A robot's rotation stop is a steel blade pushed in through a window in the pedestal's back and held by a bolted flange. This part keeps wash water out of that window. The window is a slot 76 x 20 mm with full-round ends. Round it the casting has a recess 6 mm wide and 0.8 mm deep. The flange bears on metal outside the recess, so the 18 kN stop load never reaches the seal. The blade's pilot fills the window with 0.1 mm of play all round. Two M12 screws lie 54 mm either side of the centre, outside the recess. The blade is drawn out for inspection, and the seal should come out with it. IP67, daily washing, 400 a year.

Since the flange seats on metal, the recess alone sets the squeeze. A 1 mm sheet in a recess 0.8 mm deep is compressed by 20% however hard the M12 screws are pulled up.

The ring has the window's own shape inside, 76 x 20 mm, so it slips over the blade's pilot, which centres it. That shape alone doesn't bring it out again: it is 0.1 mm clear of the pilot all round, and rubber squeezed for months can stick to the casting and stay behind. So I have each ring tacked to the flange with a few small dots of cyanoacrylate, in the middle of its width, before the blade goes in, and it comes out with the blade. The old ring is then peeled off and its dots are scraped away, so that the new one lies flat. Check that the recess is empty before fitting a new one, as two rings would hold the flange off its metal. The ring is 4.5 mm wide in a recess of 6 mm. Rubber doesn't shrink when squeezed, it spreads. The ring's volume is about 850 mm³ and the recess holds about 930, so it has room to spread and the flange still closes.

No screw passes through it, so there are no holes to seal. I chose FKM for the cleaning agents, die cut from sheet. A ring this simple can be replaced each time the blade is inspected.

The part in FreeCAD (millimetres):

```python
"""Stop gasket."""

import FreeCAD as App
import Part
from FreeCAD import Vector

GASKET = 1
STOP_WINDOW = (76, 20)
STOP_RECESS = 6


def belt(grow=0):
    """The face inside the stop window's outline, grown by an offset."""
    x = (STOP_WINDOW[0] - STOP_WINDOW[1]) / 2
    r = STOP_WINDOW[1] / 2 + grow
    edges = [
        Part.Arc(Vector(x, -r, 0), Vector(x + r, 0, 0), Vector(x, r, 0)).toShape(),
        Part.LineSegment(Vector(x, r, 0), Vector(-x, r, 0)).toShape(),
        Part.Arc(Vector(-x, r, 0), Vector(-x - r, 0, 0), Vector(-x, -r, 0)).toShape(),
        Part.LineSegment(Vector(-x, -r, 0), Vector(x, -r, 0)).toShape(),
    ]
    return Part.Face(Part.Wire(edges))


def band(outer, inner, thickness):
    """The strip between two offsets of the outline."""
    up = Vector(0, 0, thickness)
    return belt(outer).extrude(up).cut(belt(inner).extrude(up))


# The hole is clear of the blade's pilot: the ring is tacked to the flange, to come out with the blade
result = band(STOP_RECESS - 1.5, 0, GASKET)
Part.show(result)
```
